Please draw the upright that separates two pigeonholes in a desk; there are four in each, so 400 a year.

It stands on a shelf 172 deep, in a groove 6.2 wide and 4 deep that runs from front to rear. The case's back closes the rear of the shelf. The desk's top lies 53 above the shelf and is fitted after the pigeonholes are in, so it must not press on this piece. An 18 mm deep strip continues the shelf in front.

C6 envelopes, 162 long, lie flat beside it, pushed against the back. People should be able to pinch the edge of one without fishing for it. Letters lean on it lightly; there is no other load. The front edge is in full view, and humidity varies over the year.

An envelope pushed home ends 10 mm behind the shelf's front edge, where straight dividers would crowd the fingers. So the front edge is scooped by 10 mm, and halfway up it lies level with the envelopes' edges. The arc spans 40 of the height and leaves 6 mm of straight edge above the shelf and 6 at the top, so no thin horns remain.

The body is 6 mm mahogany, which goes into the 6.2 groove with room for glue and takes little width from the pigeonholes. Nothing but letters leans on it. It is as deep as the shelf, 172.

The height is 56: 4 in the groove and 52 above, which leaves 1 mm under the top. At 2% change in moisture it grows by about 56 × 0.0024 × 2 = 0.3 mm, so it never lifts the top. The outline is one pass of the router from planed board, without pockets or holes.

CAD program (CadQuery, mm):

```python
"""Divider, lying on its side. x runs from its front edge to the rear, y from its foot to its top; the shelf's upper face is at y = DADO."""

import cadquery as cq

HEIGHT = 844
TOP_T = 18
CASE_Z = 640
CASE_H = HEIGHT - TOP_T - CASE_Z
PLY = 18
DECK = 90
PLAY = 0.5
TENON_T = 12
UPPER_Z = DECK + PLY + 2 * PLAY + TENON_T / 2
SHELF_D, SHELF_T, DADO, THIN = 172, 12, 4, 6
SHELF_Z = UPPER_Z + TENON_T / 2 + SHELF_T
DIVIDER_H = CASE_H - SHELF_Z + DADO - 2 * PLAY
SCOOP = 10

low, high = (0, DADO + THIN), (0, DIVIDER_H - THIN)

divider = (
    cq.Workplane("XY")
    .moveTo(0, 0)
    .lineTo(SHELF_D, 0)
    .lineTo(SHELF_D, DIVIDER_H)
    .lineTo(0, DIVIDER_H)
    .lineTo(*high)
    .threePointArc((SCOOP, (low[1] + high[1]) / 2), low)
    .close()
    .extrude(THIN)
)

result = divider
```
